- Job: fixed internal gear and housing of a 100:1 strain wave gearbox. Datum z = 0 is the bearing joint, +z toward the motor.
- Robot: 107 h6 flange from z = 17.5 to 27.5; eight 5.5 holes and eight M5 in turn on 96. Body enters an 86 bore, with an h7 pilot 5 long at the flange.
- Motor adapter: 67 h7 pilot from z = 27.5 to 30.5; O-ring 80 x 2 around it.
- Bearing at z = 0: 85 across, recess 68.5 by 2.2 deep; sixteen M3 screws on 79 enter 6 mm; O-ring 69 x 1.5.
- Flexible cup inside: barrel 61.9; 200 teeth, module 0.3, shift 5.8, tips 63.75, from z = 18.5 to 30.5, bent 0.25 out and in.
- Torque 157 N m often, 284 in a crash. Grease inside.
- 10,000 a year.

Gear and housing are one piece because the 67 mm pilot leaves only 1.3 mm outside tooth roots at 64.4, too little for a separate ring. I sand cast it in ductile iron: solid bar would weigh 2.1 kg before cutting.

For 100:1 with this part fixed, 200 cup teeth need 202 here. They are broached, and the neck is 65 mm so that the broach passes. Tips at 63.5 clear the cup by 0.125 at its short axis (31.75 − 31.625). The tips are rounded off to miss the cup's root fillets. At the long axis each tooth fills its space, so there is no backlash.

Below the teeth the bore opens to 73 mm as a grease room. It reaches that width at z = 10, where the M3 drillings end. The spigot, 68.49 across and 2 high, is ground true to the teeth and centres the bearing with 0.01 of play.

The model, in CadQuery:

```python
"""Circular spline. The rigid ring gear, which is also the housing. z = 0 is the face that the output bearing is screwed to."""

from math import acos, cos, degrees, pi, radians, sin, tan
import cadquery as cq

CUP_TEETH = 200  # for ratio 100
RING_TEETH = CUP_TEETH + 2
MODULE = 0.3
PRESSURE_ANGLE = 20
CUP_SHIFT = 5.8  # brings the teeth out to the 63.5 mm working circle, where their flanks lean 27 degrees
WAVE = 0.25  # the cup's bend, out and in; a little under the module, so that over 20 teeth at each lobe share the load
RING_SHIFT = CUP_SHIFT + WAVE / MODULE - (RING_TEETH - CUP_TEETH) / 2  # no backlash: at the long axis a tooth fills its space
RING_TIP_D, RING_ROOT_D = 63.5, 64.4
RING_RELIEF_H, RING_RELIEF = 0.15, 0.1  # the ring's tips are rounded off, clear of the cup's root fillet and of its entering tips
SPLINE_AT = 18.5
FLANGE_FACE_AT = 46
EDGE = 0.3
ROOT_R = 0.4
PILOT_PLAY = 0.01  # taken off the spigot; spigot and bore are ground and paired, as they centre the cup in the ring
FLANGE_D, FLANGE_T = 107, 10  # the rim is h6
FLANGE_PCD, FLANGE_HOLES, FLANGE_HOLE_D, FLANGE_THREAD = 96, 8, 5.5, 5
MOTOR_PILOT_D, MOTOR_PILOT_H = 67, 3  # h7
BODY_PILOT_D, BODY_PILOT_H = 86, 5  # h7
BODY_D = 85
ADAPTER_GROOVE = (79.6, 85.2, 1.5)  # inner and outer diameter, depth: for the adapter's O-ring 80 x 2
SPIGOT_D, SPIGOT_H = 68.5, 2  # centres the output bearing
JOINT_GROOVE = (69, 73, 1.15)
NECK_D, NECK_H = 65, 2.5
GREASE_ROOM_D, GREASE_ROOM_FROM, GREASE_ROOM_R = 73, 10, 1.5
FLANGE_FACE = FLANGE_FACE_AT - SPLINE_AT
FLANGE_BACK = FLANGE_FACE - FLANGE_T
SPLINE_H = FLANGE_FACE + MOTOR_PILOT_H
HOUSING_PCD = 79
HOUSING_SCREWS = 16
HOUSING_THREAD = 3
HOUSING_TAP_DEPTH, HOUSING_DRILL_DEPTH = 7.5, 10
TAP_DRILL = {3: 2.5, 5: 4.2, 6: 5, 8: 6.8}


def polar(radius, angle):
    return radius * cos(radians(angle)), radius * sin(radians(angle))


def bolt_circle(diameter, count, start=0):
    return [polar(diameter / 2, start + 360 * k / count) for k in range(count)]


FLANGE_THREADS_XY = bolt_circle(FLANGE_PCD, FLANGE_HOLES)
FLANGE_HOLES_XY = bolt_circle(FLANGE_PCD, FLANGE_HOLES, 180 / FLANGE_HOLES)
HOUSING_XY = bolt_circle(HOUSING_PCD, HOUSING_SCREWS)


def half_section(corners):
    """The half section of a round piece. A corner is (diameter, z), followed by "C" or "R" and a size if it is chamfered or rounded.
    Rounded corners are square."""
    points = [cq.Vector(d / 2, z) for d, z, *_ in corners]
    section = cq.Workplane("XZ")
    for k, (_, _, *edge) in enumerate(corners):
        kind, size = edge or ("", 0)
        start, end = [
            points[k] + (points[n % len(points)] - points[k]).normalized() * size for n in (k - 1, k + 1)
        ]
        section = section.lineTo(start.x, start.y) if k else section.moveTo(start.x, start.y)
        if kind == "C":
            section = section.lineTo(end.x, end.y)
        elif kind == "R":
            section = section.tangentArcPoint((end.x, end.y), relative=False)
    return section.close()


def half_tooth(teeth, shift, radius):
    """Half the angle that an involute tooth, or a space between internal teeth, spans at this radius."""
    rack = radians(PRESSURE_ANGLE)
    here = acos(MODULE * teeth / 2 * cos(rack) / radius)
    return degrees((pi / 2 + 2 * shift * tan(rack)) / teeth + (tan(rack) - rack) - (tan(here) - here))


def ring_tooth_outline():
    """The corners of all the internal tooth spaces, carried on to just inside the tips."""
    flank = []
    for part in (1.2, 0.5, 0):  # of the relief's height, from where it leaves the involute
        radius = RING_TIP_D / 2 + (1 - part) * RING_RELIEF_H
        flank.append((radius, half_tooth(RING_TEETH, RING_SHIFT, radius) + degrees(RING_RELIEF * part**2 / radius)))
    flank.append((RING_ROOT_D / 2, half_tooth(RING_TEETH, RING_SHIFT, RING_ROOT_D / 2)))
    space = [(radius, -angle) for radius, angle in flank] + flank[::-1]
    return [polar(radius, 360 * k / RING_TEETH + angle) for k in range(RING_TEETH) for radius, angle in space]


SPLINE_SECTION = [
    (NECK_D, -SPIGOT_H, "C", EDGE),
    (SPIGOT_D - PILOT_PLAY, -SPIGOT_H, "C", EDGE),
    (SPIGOT_D - PILOT_PLAY, 0),
    (BODY_D, 0, "C", EDGE),
    (BODY_D, FLANGE_BACK - BODY_PILOT_H - 1),
    (BODY_PILOT_D, FLANGE_BACK - BODY_PILOT_H),
    (BODY_PILOT_D, FLANGE_BACK, "R", ROOT_R),
    (FLANGE_D, FLANGE_BACK, "C", EDGE),
    (FLANGE_D, FLANGE_FACE, "C", EDGE),
    (MOTOR_PILOT_D, FLANGE_FACE, "R", ROOT_R),
    (MOTOR_PILOT_D, SPLINE_H, "C", EDGE),
    (RING_TIP_D, SPLINE_H, "C", EDGE),
    (RING_TIP_D, FLANGE_BACK, "C", EDGE),
    (GREASE_ROOM_D, FLANGE_BACK, "R", GREASE_ROOM_R),
    (GREASE_ROOM_D, GREASE_ROOM_FROM),
    (NECK_D, NECK_H),
]

spline = half_section(SPLINE_SECTION).revolve(360, (0, 0, 0), (0, 1, 0))
spline = (
    spline.copyWorkplane(cq.Workplane("XY", origin=(0, 0, FLANGE_FACE)))
    .circle(ADAPTER_GROOVE[1] / 2)
    .circle(ADAPTER_GROOVE[0] / 2)
    .cutBlind(-ADAPTER_GROOVE[2])
    .pushPoints(FLANGE_HOLES_XY)
    .cskHole(FLANGE_HOLE_D, FLANGE_HOLE_D + 2 * EDGE, 90, FLANGE_T)
    .pushPoints(FLANGE_THREADS_XY)
    .cskHole(FLANGE_THREAD, FLANGE_THREAD + 2 * EDGE, 90, FLANGE_T)
)
spline = (
    spline.copyWorkplane(cq.Workplane("XY"))
    .circle(JOINT_GROOVE[1] / 2)
    .circle(JOINT_GROOVE[0] / 2)
    .cutBlind(JOINT_GROOVE[2])
    .pushPoints(HOUSING_XY)
    .circle(HOUSING_THREAD / 2)
    .cutBlind(HOUSING_TAP_DEPTH)
    .pushPoints(HOUSING_XY)
    .circle(TAP_DRILL[HOUSING_THREAD] / 2)
    .cutBlind(HOUSING_DRILL_DEPTH)
)
spline = (
    spline.copyWorkplane(cq.Workplane("XY", origin=(0, 0, FLANGE_BACK)))
    .polyline(ring_tooth_outline())
    .close()
    .cutBlind(SPLINE_H - FLANGE_BACK)
)

result = spline
```
